Two chains carry a counterweight over wheels at the head of a column. Design the fixed axle on which a pair of these wheels turns.

Datum is the middle of the axle. Two side plates stand with their inner faces 75 mm either side of it. Each is 15 mm thick and takes an M10 × 30 screw on the axle's line; the axle is held by these screws alone. The wheels are centred at ±50 mm, each on one 6204 bearing (20 mm bore, 14 mm wide). Loose sleeves 18 mm long fill the space between bearing and side plate.

In an emergency stop each wheel presses on the axle with 1.6 kN. The axle does not turn. There are two in each machine: 120 a year.

The bearings fix the ends at 20 mm diameter. What remains is to locate them and to carry the load between the plates.

I turn the axle from C45, 150 mm long. Its middle is 26 mm thick from −43 to +43 mm, and the two shoulders place the bearings at ±50 mm. A 26 mm shoulder touches only the inner ring. The sleeves hold the bearings from outside, so the axle needs no grooves.

Taken as simply supported, it bends with 1,600 × 25 = 40,000 N mm at each wheel. On 20 mm with the screw hole that is about 54 MPa, which is low for C45.

Each end has an M10 thread 26 mm deep, of which the screw uses 15 mm. Friction under the tightened screw carries the load into the plate. Both ends are chamfered 0.5 mm for the bearings.

The model, in CadQuery:

```python
"""Wheel axle."""

import cadquery as cq

LEAD_IN = 0.5  # chamfer on both ends of the axle
CHAIN_Y = 50
WHEEL_BEARING = (20, 47, 14)
AXLE_L = 150
AXLE_D = 26
AXLE_THREAD = 26

shoulder = CHAIN_Y - WHEEL_BEARING[2] / 2
collar = cq.Workplane("XY").circle(AXLE_D / 2).extrude(shoulder, both=True)
axle = (
    cq.Workplane("XY")
    .circle(WHEEL_BEARING[0] / 2)
    .extrude(AXLE_L / 2, both=True)
    .faces("<Z or >Z")
    .edges()
    .chamfer(LEAD_IN)
    .union(collar)
    .faces(">Z")
    .workplane()
    .hole(10, AXLE_THREAD)
    .faces("<Z")
    .workplane()
    .hole(10, AXLE_THREAD)
)

result = axle
```
